The low end of a belt conveyor stands on two pairs of telescopic legs. This is the lower, fixed half of one leg.

- Heights are from the floor.
- It is fixed to a steel foot 5 thick, 126 × 36. Two M10 anchors with 20 mm washers sit 50 either side of the leg's centre.
- The sliding half is a channel 63 wide, 22 deep and 3 thick, with a slot 9 wide from 148.5 to 237.5.
- Two M8 bolts clamp the halves, at 173 and 213. The lower one screws into a cross rung.
- A bracket in the plane of this leg's web has its lower edge at 247. The conveyor must be able to sink 7 and rise 20.
- Load: conveyor and goods weigh (300 + 45) × 9.81 = 3.4 kN on eight legs. Allow four times the even share, 1.7 kN, for an uneven floor.
- Dry hall; 240 a year.

The sliding half sets the section: a channel 70 × 25 of 3 mm S235 sheet is 64 wide inside, so the 63 channel slides with 0.5 mm on each side. The flanges of both halves then end flush.

The width of 70 also suits the foot. The anchors' washers begin 40 from the centre and the leg ends at 35, which leaves 5 mm a side for the weld.

The leg is 235 long, so on its foot it reaches 240. That leaves the 7 mm of sinking below the bracket; a longer leg would use it up. Two 9 mm holes lie 168 and 208 above the lower end, and the height adjustment is left to the other half's slot.

Strength is no concern: through a hole some 300 mm² remain, and 1,700/300 is under 6 N/mm². Laser and press brake make the leg without special tools, and it is powder coated after welding.

CAD program (CadQuery, mm):

```python
"""Short outer leg. z = 0 is its lower end, which stands on the foot, 5 above the floor."""

import cadquery as cq

RAIL_T = 3
LEG_W = 70
LEG_FLANGE = 25
OUTER_TOP = {"Short": 240, "Middle": 625, "Tall": 1360}
OVERLAP = {"Short": 120, "Middle": 200, "Tall": 260}
RUNGS = {"Short": [173], "Middle": [303, 680], "Tall": [303, 756, 1467, 2035]}
CLAMPS = {"Short": [*RUNGS["Short"], 213], "Middle": [465, 598], "Tall": [1140, 1333]}  # bolts through both legs; a short stand's rung is the nut of one
FOOT_T = 5
CLEAR = {4: 4.5, 5: 5.5, 6: 6.6, 8: 9, 10: 11, 12: 13.5}


def lower_rungs(kind):
    return [z for z in RUNGS[kind] if z < OUTER_TOP[kind] - OVERLAP[kind]]


kind = "Short"
length = OUTER_TOP[kind] - FOOT_T

# Folded sheet: the inside radius is one thickness
inside = (
    cq.Workplane("XY", origin=(RAIL_T, 0, 0))
    .box(LEG_FLANGE, LEG_W - 2 * RAIL_T, length, centered=(False, True, False))
    .edges("|Z and <X")
    .fillet(RAIL_T)
)
leg = (
    cq.Workplane("XY")
    .box(LEG_FLANGE, LEG_W, length, centered=(False, True, False))
    .edges("|Z and <X")
    .fillet(2 * RAIL_T)
    .cut(inside)
)

holes = (
    cq.Workplane("YZ")
    .pushPoints([(0, z - FOOT_T) for z in CLAMPS[kind] + lower_rungs(kind)])
    .circle(CLEAR[8] / 2)
    .extrude(RAIL_T)
)

result = leg.cut(holes)
```
